Design the side support for a drone's pilot camera. Each drone has two, one each side of the camera: 240 a year; a single shape for both sides is wanted.

Datum: the axis of an upright post at half height, x away from the camera, y aft. The post is 35 mm long between two plates. Its ends are knurled, 6 mm across the knurls for 4.5 mm, its waist 4.8 mm. Both plates have a 3.2 mm hole at (0,7), at least 2.2 mm deep. A screw head, 5.7 across, stands on the lower one at (8,0). The camera is 19 or 20 mm wide, centred on x -15, and turns on M2 side screws at y -11, at half height. It must hold any tilt set by hand.

The support is pushed on along the post by hand before the upper plate is fitted. The shop can't make rubber-like parts. Outdoor use, with vibration.

Rigid nylon won't stretch over a 6 mm post end, so the sleeve is slit. Its 5.9 mm bore opens by hand and then grips. It is printed in PA12 with the bore upright, so that the sleeve bends along the layers.

Grip alone wouldn't stop the cheek turning. A lug at each end carries a 2.8 mm peg into the plate's hole, 7 mm behind the post. The peg has 0.2 mm of play each way, which becomes 0.2 x 11 / 7 = 0.3 mm at the camera screw. With the pads set for a 19.5 mm camera, the pair closes onto either width.

A 5.5 mm thick cheek tapers forward to the screw. Its 7 mm pad bears on the camera, so that the M2 screw sets the friction that holds the tilt, and the screw's head is sunk 2.5 mm. The part is symmetrical about half height: turned over, it serves the other side.

CAD program (FreeCAD, mm):

```python
"""Camera cheek. A slit sleeve on a nose post, clocked by a peg in each plate.
Origin on the post's axis at half height, so that one piece, turned over, serves both sides."""

import FreeCAD as App
import Part
from FreeCAD import Vector

POST_LENGTH = 35
CHEEK_POST = (15, -100)
PLAY, SNUG, LEAD_IN = 0.5, 0.3, 0.4
PEG_D, PEG = 2.8, 1.8  # pegs in the plates' 3.2 mm holes
CAMERA_WIDTHS, CHEEK, CHEEK_SLEEVE, SLEEVE_FACET = (19, 20), 5.5, 9, 2.4
CHEEK_ROOT, CHEEK_NECK, CHEEK_APEX, CHEEK_TIP_R, CHEEK_NECK_R, CHEEK_EDGE = 6, 15.2, 24, 9, 3, 0.8
CAMERA_PIVOT, PIVOT_D, PIVOT_HEAD_D, PIVOT_HEAD = 11, 2.4, 4.4, 2.5  # ahead of the post
PAD_D, PAD_GAP = 7, sum(CAMERA_WIDTHS) / 2  # the pegs' play lets each pad come 0.3 in or out, onto the camera's side
SLEEVE_BORE, SLEEVE_SLIT, SLIT_ANGLE = 5.9, 0.8, 40  # springs over the post's knurls by hand
LUG_WIDTH, LUG_HEIGHT, LUG_REACH = 4.5, 3, 7  # aft of the post
TOUCH = 0.1  # margin in picking corners and edges
X, Z = Vector(1, 0, 0), Vector(0, 0, 1)


def blend(solid, radius, *places):
    """Rounds the edge of the solid that is nearest to each place."""
    edges = [min(solid.Edges, key=lambda e: e.CenterOfMass.distanceToPoint(place)) for place in places]
    return solid.makeFillet(radius, edges)


half, inner = (POST_LENGTH - SNUG) / 2, (max(CAMERA_WIDTHS) + PLAY) / 2 - CHEEK_POST[0]
outer = inner + CHEEK

# Lugs with their pegs
w = LUG_WIDTH / 2
a, b = Vector(w, 0, half), Vector(w, LUG_REACH, half)
c, d = Vector(-w, LUG_REACH, half), Vector(-w, 0, half)
outline = Part.Wire([
    Part.LineSegment(a, b).toShape(),
    Part.Arc(b, Vector(0, LUG_REACH + w, half), c).toShape(),
    Part.LineSegment(c, d).toShape(),
    Part.LineSegment(d, a).toShape(),
])
lug = Part.Face(outline).extrude(Vector(0, 0, -LUG_HEIGHT))
peg = Part.makeCylinder(PEG_D / 2, PEG, Vector(0, LUG_REACH, half))
peg = peg.makeChamfer(LEAD_IN, [e for e in peg.Edges if e.CenterOfMass.z > half + PEG - TOUCH])
lug = lug.fuse(peg)
other_lug = lug.mirror(Vector(0, 0, 0), Z)

# Plate beside the camera
corners = [(0, -half), (0, half), (-CHEEK_ROOT, half), (-CHEEK_ROOT, CHEEK_NECK), (-CHEEK_APEX, 0),
           (-CHEEK_ROOT, -CHEEK_NECK), (-CHEEK_ROOT, -half), (0, -half)]
plate = Part.Face(Part.makePolygon([Vector(inner, y, z) for y, z in corners])).extrude(X * CHEEK)
middle = inner + CHEEK / 2
plate = blend(plate, CHEEK_TIP_R, Vector(middle, -CHEEK_APEX, 0))
plate = blend(plate, CHEEK_NECK_R, Vector(middle, -CHEEK_ROOT, CHEEK_NECK), Vector(middle, -CHEEK_ROOT, -CHEEK_NECK))
rim = [e for e in plate.Edges if e.CenterOfMass.x > outer - TOUCH]
plate = plate.makeChamfer(CHEEK_EDGE, [e for e in rim if e.CenterOfMass.y < -CHEEK_ROOT + TOUCH])

# Sleeve
s, f = CHEEK_SLEEVE / 2, SLEEVE_FACET
corners = [(inner + f, -s), (s - f, -s), (s, -s + f), (s, s - f),
           (s - f, s), (inner + f, s), (inner, s - f), (inner, -s + f), (inner + f, -s)]
sleeve = Part.Face(Part.makePolygon([Vector(x, y, -half) for x, y in corners])).extrude(Z * 2 * half)

pad = Part.makeCylinder(PAD_D / 2, CHEEK / 2, Vector(PAD_GAP / 2 - CHEEK_POST[0], -CAMERA_PIVOT, 0), X)
cheek = sleeve.multiFuse([plate, lug, other_lug, pad]).removeSplitter()

# Bore with its lead-ins, and the slit
r = SLEEVE_BORE / 2
cheek = cheek.cut(Part.makeCylinder(r, POST_LENGTH, Vector(0, 0, -POST_LENGTH / 2)))
cheek = cheek.cut(Part.makeCone(r, r + LEAD_IN, LEAD_IN, Vector(0, 0, half - LEAD_IN)))
cheek = cheek.cut(Part.makeCone(r + LEAD_IN, r, LEAD_IN, Vector(0, 0, -half)))
slit = Part.makeBox(CHEEK_SLEEVE, SLEEVE_SLIT, POST_LENGTH, Vector(0, -SLEEVE_SLIT / 2, -POST_LENGTH / 2))
slit.rotate(Vector(0, 0, 0), Z, SLIT_ANGLE)
cheek = cheek.cut(slit)

# Camera pivot
pivot = Vector(outer, -CAMERA_PIVOT, 0)
cheek = cheek.cut(Part.makeCylinder(PIVOT_D / 2, 2 * CHEEK, pivot, -X))
cheek = cheek.cut(Part.makeCylinder(PIVOT_HEAD_D / 2, PIVOT_HEAD, pivot, -X))

result = cheek.removeSplitter()
Part.show(result)
```
